Four of a robot's belt drives use servo motors with the same face, and one part should mount them all: 6,000 a year.

Datum is the motor's shaft axis and face. The face is 40 mm square with a 30 mm pilot, 2.5 mm high, and M4 threads on a 46 mm circle, on the diagonals; two opposite ones are enough. The robot's castings offer two M4 threads, 27 mm either side of the shaft, on a line roughly square to the belt; at one drive it is 20° off square.

The belt is tightened by moving the motor: allow 1.5 mm either way, square to that line. The belt is 6 mm wide, its near edge runs 7 mm from the motor's face, and it passes over the motor's screws. At worst it pulls the shaft with 140 N, 10 mm from the face.

It works indoors, under covers.

Nothing in this mount needs a third dimension, so it is a flat blank: 3 mm DC01 steel, laser cut and zinc plated.

The thickness is set from two sides. A button head M4 stands 2.2 mm high, so plate and head reach 5.2 mm, clear of the belt at 7 mm. The belt's pull twists the two ears with 140 N × 10 mm = 1.4 N·m, or 0.7 N·m each; in a 14 × 3 mm section that is 3 × 700 / (14 × 3²) = 17 MPa.

The body repeats the motor's 40 mm square. A 30.6 mm hole clears the pilot, and two 4.5 mm holes on one diagonal take the motor's screws. Each ear has a slot 4.5 mm wide with 3 mm of travel square to the line of the ears, which gives the 1.5 mm either way. There is 3.25 mm of steel beside and beyond each slot. The blank is symmetrical, so it can't be fitted the wrong way round on any of the four drives.

The part in OpenSCAD (millimetres):

```openscad
// Motor plate.

$fn = 96;

CLEARANCE = 4.5;  // hole for an M4 screw
SLOT_TRAVEL = 3;  // a motor slides this far to tighten its belt
PILOT_PLAY = 0.3;

motor_square = 40;
motor_pilot = 30;
motor_bolts = 46;
motor_ears = 27;
motor_plate = 3;
screw = 4;

half = motor_square / 2;
ear = screw + 1.5;
eps = 0.01;

module rounded_rectangle(size, r) {
    offset(r = r) offset(delta = -r) square(size, center = true);
}

module outline() {
    r = screw - 1;
    // fillet the inner corners between the square and its ears
    offset(r = -r) offset(delta = r) {
        rounded_rectangle([2 * half, 2 * half], r);
        rounded_rectangle([2 * (motor_ears + ear), 2 * ear + SLOT_TRAVEL], ear);
    }
}

module motor_screws() {
    for (a = [45, 225])
        rotate(a) translate([motor_bolts / 2, 0]) children();
}

module slot() {
    hull()
        for (y = [-1, 1])
            translate([0, y * SLOT_TRAVEL / 2]) circle(d = CLEARANCE);
}

difference() {
    linear_extrude(motor_plate) outline();

    translate([0, 0, -eps]) linear_extrude(motor_plate + 2 * eps) {
        circle(motor_pilot / 2 + PILOT_PLAY);
        motor_screws() circle(d = CLEARANCE);
        // the slots set the belt's tension
        for (x = [-motor_ears, motor_ears])
            translate([x, 0]) slot();
    }
}
```
